This is one of the two upright long walls of a game table, and it carries the mains inlet. We need 200 a year. Heights are from the floor; x is from the wall's centre line, to the right as seen from inside.

- End panels: 9 mm tongues at x = ±272 to ±281, entering 5 mm, from 64 up to 731, where the table top rests.
- Floor board: 18 mm thick, underside at 76, entering 5 mm.
- Top's bolts: M6 at 706, x = 0 and ±156; the top must be free to settle.
- Corner blocks: 4 mm screws at x = -253 (185, 545) and +253 (215, 575).
- Inlet: body 27 x 47 mm, screws 67 apart, centred at (-197, 169).
- Two 28 mm buttons: (70, 185) and (119, 185).
- Circuit board: holes 128 x 78 mm, centred at (0, 400).
- Cable clamp screws: (-28, 260), (102, 590), (-98, 520).
- Edging: spine 1.6 x 9 mm, head 2 mm thick; the wall stands on it.

Load is up to 1,100 N downward, indoors, with mopped floors.

The load is small for a wall: 1,100 N over a 526 mm foot. What matters is placing many fittings accurately, so this is one 18 mm MDF panel, CNC routed from its inner face and painted.

It measures 596 x 729 mm, starting 2 mm above the floor to leave room for the edging it stands on. The lower corners have a 35 mm radius, so the edging bends round them in one run. Its groove is 10 mm deep for the 9 mm spine, and stops at the top edge, which the table top covers.

The tongue housings are 9.2 mm wide and 5 mm deep. They end at x = 281, and the groove's bottom is at 288, so 7 mm of wood stays between them. The top's bolts get 8 mm holes, which let the top come down onto the wall before they are tightened. The inlet's opening is 29 x 49 mm, so the module's corners, rounded by 0.5 mm, clear the 3.5 mm corner radius. Board and clamp screws get blind pilots 15 mm deep, which do not show outside.

CAD program (CadQuery, mm):

```python
"""Inlet side."""

import cadquery as cq

T = 18
HOUSING_W = T + 0.2
HOUSING_DEEP = 5
TONGUE = T / 2  # on the end panels; it keeps the sides' housings clear of the trim groove
SMALL_R = 3.5  # inside corners
TRIM_T = 2
GROOVE_W, GROOVE_DEEP = 1.6, 10  # for 3/4 inch T-moulding
PILOT_D = 2.5
FINE_PILOT_D = 2
PILOT_DEEP = 15
WALL_TOP = 731
SIDE_X = 298
SIDE_R = 35
END_X, END_BOTTOM = 290, 64
IN_X = END_X - T
FLOOR_Z = END_BOTTOM + 12
BLOCK = 38
BLOCK_SCREW = 15
BLOCK_Z = (200, 560)
BLOCK_PILOT_D = 2.8
RAIL_BOLTS, RAIL_BOLT_Z = (-156, 0, 156), 706
RAIL_BOLT_HOLE = 8  # leaves the top room to settle on the walls
SIDE_BUTTONS = [(119, 185), (70, 185)]  # credit and test; x as seen from inside the cabinet
INLET_AT = (-197, 169)
INLET_SCREW = 33.5
INLET_CUT = (29, 49)
LOOM_SCREW = 12
SIDE_LOOMS_AT = [(-40, 260), (90, 590), (-110, 520)]  # the board's supply, the VGA lead, the screen's supply
PCB_HOLES = (128, 78)
PCB_AT = (0, 400)
BUTTON_HOLE = 28


def grid(x, y, centre=(0, 0)):
    return [(centre[0] + i * x / 2, centre[1] + j * y / 2) for i in (-1, 1) for j in (-1, 1)]


def panel(thickness, inset=0):
    """The side's outline, drawn in at the trimmed edges but not at the top."""
    return (
        cq.Workplane("XY", origin=(0, TRIM_T + inset, 0))
        .box(2 * (SIDE_X - inset), WALL_TOP - TRIM_T - inset, thickness, centered=(True, False, False))
        .edges("|Z and <Y")
        .fillet(SIDE_R - inset)
    )


def clamp_screws(*clamps):
    return [(x + LOOM_SCREW, y) for x, y in clamps]


SIDE_HOLES = [
    (RAIL_BOLT_HOLE, T, [(x, RAIL_BOLT_Z) for x in RAIL_BOLTS]),
    (BLOCK_PILOT_D, PILOT_DEEP, [(i * (IN_X - BLOCK / 2), z + i * BLOCK_SCREW) for i in (-1, 1) for z in BLOCK_Z]),
]
INLET_SIDE_HOLES = SIDE_HOLES + [
    (FINE_PILOT_D, T, [(INLET_AT[0], INLET_AT[1] + i * INLET_SCREW) for i in (-1, 1)]),
    (FINE_PILOT_D, PILOT_DEEP, grid(*PCB_HOLES, PCB_AT)),
    (PILOT_D, PILOT_DEEP, clamp_screws(*SIDE_LOOMS_AT)),
    (BUTTON_HOLE, T, SIDE_BUTTONS),
]
TONGUE_W = TONGUE + HOUSING_W - T

# board with its trim groove
groove = panel(GROOVE_W, -1).cut(panel(GROOVE_W, GROOVE_DEEP)).translate((0, 0, (T - GROOVE_W) / 2))
side = panel(T).cut(groove)

# housings in the worked face
worked_face = cq.Workplane("XY", origin=(0, 0, T))
tongue_housings = (
    worked_face
    .pushPoints([(i * (IN_X + TONGUE - TONGUE_W / 2), (END_BOTTOM + WALL_TOP) / 2) for i in (-1, 1)])
    .rect(TONGUE_W, WALL_TOP - END_BOTTOM + 2 * SMALL_R)
    .extrude(-HOUSING_DEEP)
    .edges("|Z")
    .fillet(SMALL_R)
)
floor_housing = (
    worked_face
    .center(0, FLOOR_Z + HOUSING_W / 2)
    .rect(2 * (IN_X + TONGUE), HOUSING_W)
    .extrude(-HOUSING_DEEP)
)
side = side.cut(tongue_housings).cut(floor_housing)

# inlet opening
inlet = worked_face.center(*INLET_AT).rect(*INLET_CUT).extrude(-T).edges("|Z").fillet(SMALL_R)
side = side.cut(inlet)

for diameter, depth, points in INLET_SIDE_HOLES:
    side = side.cut(worked_face.pushPoints(points).circle(diameter / 2).extrude(-depth))

result = side
```
